Eight thin 5 V wires for the lamp, door switch and display of a freezer must pass from the control box on its back to the front above the door opening, through foam that is poured before the wires go in. The passage runs straight and level, through 16.2 mm holes in two 0.6 mm steel sheets, the first from 0 to 0.6 mm and the second from 489.4 to 490 mm behind the cabinet's front face, and on through a 16.5 mm hole in the control box's 2.5 mm base, which lies against the second sheet. In front the wires turn aside and are taped to the first sheet 24 mm beside the passage; from the control box to there they share a sleeve. No wire may touch a cut steel edge, and both mouths are later plugged with mastic; one per freezer makes 2,000 a year.

The wires need a smooth, straight hole through set foam, and a length of stock tube gives it without any tooling. I saw it from PVC tube of 16 mm outside and 14 mm bore. PVC also insulates the wires from the steel.

With 0.1 mm of play all round in the sheets, the tube slides in from the back before foaming. The foam then bonds to it and fixes it.

The length is 492.5 mm. In front it ends flush with the cabinet's face and at the back flush with the inside of the control box's base. So it lines both steel holes completely, and no wire can rub on their edges inside the passage. In front the wires turn aside across the edge of the hole, which a flush tube doesn't cover; there their sleeve keeps them off the steel. The end that stands 2.5 mm out of the back enters the hole in the box with 0.25 mm to spare all round.

The 1 mm wall keeps the bore wide, with room to draw the wires through and to press mastic round them.

The model, in build123d:

```python
"""Head conduit, stood on end: z = 0 is its front end, flush with the cabinet's front face."""

from build123d import *

BACK_Y = 490
WALL = 2.5
CONDUIT_X = 132
HEAD_CONDUIT_Z = 785
X = Vector(1, 0, 0)
Y = Vector(0, 1, 0)


def facing(at, way):
    """A place whose z axis points the given way."""
    return Plane(at, x_dir=Y if abs(way.X) > 0.5 else X, z_dir=way).location


def turned(*profile):
    """Revolves (radius, z) points about the z axis."""
    with BuildSketch(Plane.XZ) as section:
        Polygon(*profile, align=None)
    revolve(section.sketch.faces(), Axis.Z)


def make_sleeve(d, bore, length):
    with BuildPart() as sleeve:
        turned((bore / 2, 0), (d / 2, 0), (d / 2, length), (bore / 2, length))
    return sleeve.part


HEAD_CONDUIT = [facing((CONDUIT_X, 0, HEAD_CONDUIT_Z), Y)], 16, 14, BACK_Y + WALL

result = make_sleeve(*HEAD_CONDUIT[1:])
```
